On an adjustable bed the head section may tilt from straight to 6° steeper than the back, and a stop at each side must end both movements. From the neck hinge's axis, a cross brace of the back section lies 70 mm toward the seat. It is 20 mm wide, with 3 mm hard pads above and below, so that the stack spans from 2 to 18 mm below the axis. The stop is welded to the flat inner face of a lug on the head section, 24 mm high and centred on the axis's height, which starts 30 mm toward the head. A rivet on the hinge's axis is closed from the inside with a 16 mm tool after welding. A user on the raised bed may load one stop with 128 Nm when steep or 142 Nm when straight. The works needs 8000 a year and has a 100 t press.

Both limits act on the same brace, so one plate with a fork round it does both. The upper jaw is cut at 6° and lands flat on the top pad when the head is steep. The lower jaw clears the bottom pad by 1 mm when the head is straight.

The plate covers the rivet, so a 20 mm hole on the axis lets the 16 mm tool through with 2 mm all round. It leaves 7 mm of steel above and 18.2 mm below. At 128 Nm this section sees 147 MPa, and the upper jaw's root about 224 MPa, close to the yield of S235. At 142 Nm a lower jaw 13 mm deep would see about 254 MPa, 8% above yield, and a ban on sitting on the raised head end would not keep people off it. So the lower jaw is 16 mm deep, which brings it down to about 168 MPa and lengthens the cut by less than 4 mm.

Stamping 4 mm strip takes about 590 mm of cut x 4 mm x 330 N/mm², or 80 t, and 96 t with a fifth in reserve. A 5 mm plate would need 120 t. The tail tapers to the lug's height and laps it for 95 mm of weld.

The part in OpenSCAD (millimetres):

```openscad
// Neck stop. A fork round the pads on the back's brace: the upper jaw lands when the head has tilted by NECK, the lower is still 1 mm clear when it is straight

$fn = 96;

PLATE = 4;
PAD_H = 3;
DECK_H = 30;
SPAN_BACK = 390;
BRACE_W = 20;
BRACE_H = 10;
BRACE_X_BACK = 320;
LUG_X = 30;
LUG_H = 24;
STOP_X = 125;
STOP_TOP = 17;
STOP_H = 40;
JAW = 16;
JAW_GAP = 1;
TOOL_HOLE = 20; // in the neck stop, on the hinge's axis: the 16 mm roll set reaches the rivet's tail through it
NECK = 6;
eps = 0.01;

function turn(p, angle) = [
    p.x * cos(angle) - p.y * sin(angle),
    p.x * sin(angle) + p.y * cos(angle)
];

reach = SPAN_BACK - BRACE_X_BACK;
pad = BRACE_H + PAD_H - DECK_H / 2;
low = -DECK_H / 2 - PAD_H - JAW_GAP;
tip = turn([-BRACE_W / 2 - reach, pad], -NECK);
heel = turn([BRACE_W / 2 + PLATE - reach, pad], -NECK);
outline = [
    [STOP_X, LUG_H / 2],
    [LUG_X, STOP_TOP],
    [tip.x, STOP_TOP],
    tip,
    heel,
    [heel.x, low],
    [tip.x, low],
    [tip.x, low - JAW],
    [heel.x + JAW, low - JAW],
    [LUG_X, STOP_TOP - STOP_H],
    [STOP_X, -LUG_H / 2]
];

// Rounds the outer and the inner corners of a 2D shape
module rounded(r) {
    offset(r = r) offset(delta = -r)
        offset(r = -r) offset(delta = r)
            children();
}

difference() {
    linear_extrude(height = PLATE, center = true)
        rounded(PLATE / 2)
            polygon(outline);
    cylinder(d = TOOL_HOLE, h = PLATE + 2 * eps, center = true);
}
```
